At the front left corner of a laser cutter's bed, this end piece joins a folded front cover of 1.5 mm sheet to the side beam, whose end is closed by a 10 mm steel cap reaching from 14 to 136 mm inboard of the beam's outer face. From the beam's front end and underside, the cover's outline runs 240 mm forward and from 3 to 495 mm up, its upper front edge sloping over the last 35 mm forward and 30 mm down, and a 120 mm square bought grille sits centred 100 mm forward and 367 mm up, on four M3 screws 104 mm apart. It carries half of the 25 kg cover and someone leaning on its front edge with 500 N; 300 are needed a year.

This piece is a bracket as much as a cover, so it is 3 mm DC01 where the cover itself is 1.5 mm. The laser-cut side follows the cover's outline, with corners rounded to match its folds, and the cover is welded against the inner face.

At the rear a flange turns 66 mm inboard and lies on the beam's cap. Three M8 screws hold it, 45 mm inboard and 65, 200 and 335 mm up. Leaning and weight together give about 135 N m, which pulls the fold forward with roughly 300 N at the top screw. The fold lies 45 mm outboard of the screws and the flange's edge 20 mm inboard, so prying can raise the load in that screw to 300 x 65 / 20, about 1000 N, which is still little for an M8.

The grille covers a 100 mm hole. Its M3 screws thread straight into the 3 mm sheet, so no nuts are needed behind it.

The model, in CadQuery:

```python
"""Left front end. x runs left from the bed's middle, y forward from its rear end, z up from the floor;
the side beam's outer face lies at x = 1050, its front end at y = 4300 and its underside at z = 125."""

import cadquery as cq

T = 1.5
T3 = 3
LONG_BEND = 3  # inside radius of the longest folds, which take a wider die
BED_L = 4300
BED_X = 1050
SKIN_X = BED_X + T
SKIN_Z0 = 128
TOP_Z = 620
FRONT_Y = 4540


def relief(t=T, r=None):
    """How far a flange stops short of the next one at a box corner."""
    return t + (r or t) + 1


CLEAR = {3: 3.4, 4: 4.5, 4.2: 5, 5: 5.5, 6: 6.6, 8: 9, 10: 11}

skin = (
    cq.Workplane("YZ", origin=(SKIN_X - T3, 0, 0))
    .polyline([
        (BED_L + relief(T3), SKIN_Z0),
        (FRONT_Y, SKIN_Z0),
        (FRONT_Y, TOP_Z - 30),
        (FRONT_Y - 35, TOP_Z),
        (BED_L + relief(T3), TOP_Z),
    ])
    .close()
    .extrude(T3)
    .edges("|X and (not <Y)")
    .fillet(LONG_BEND + T)
)

flange = (
    cq.Workplane("XY", origin=(0, 0, SKIN_Z0))
    .moveTo(985, BED_L)
    .lineTo(SKIN_X - 2 * T3, BED_L)
    .tangentArcPoint((SKIN_X, BED_L + 2 * T3), relative=False)
    .lineTo(SKIN_X, BED_L + 30)
    .lineTo(SKIN_X - T3, BED_L + 30)
    .lineTo(SKIN_X - T3, BED_L + 2 * T3)
    .tangentArcPoint((SKIN_X - 2 * T3, BED_L + T3), relative=False)
    .lineTo(985, BED_L + T3)
    .close()
    .extrude(TOP_Z - T3 - SKIN_Z0)
)

grille = cq.Workplane("YZ", origin=(SKIN_X, 4400, 492))
grille_opening = grille.circle(100 / 2).extrude(-T3)
grille_screws = grille.rarray(104, 104, 2, 2).circle(3 / 2).extrude(-T3)

end_screws = (
    cq.Workplane("XZ", origin=(1005, BED_L, 0))
    .pushPoints([(0, z) for z in (190, 325, 460)])
    .circle(CLEAR[8] / 2)
    .extrude(-T3)
)

result = skin.union(flange).cut(grille_opening).cut(end_screws).cut(grille_screws)
```
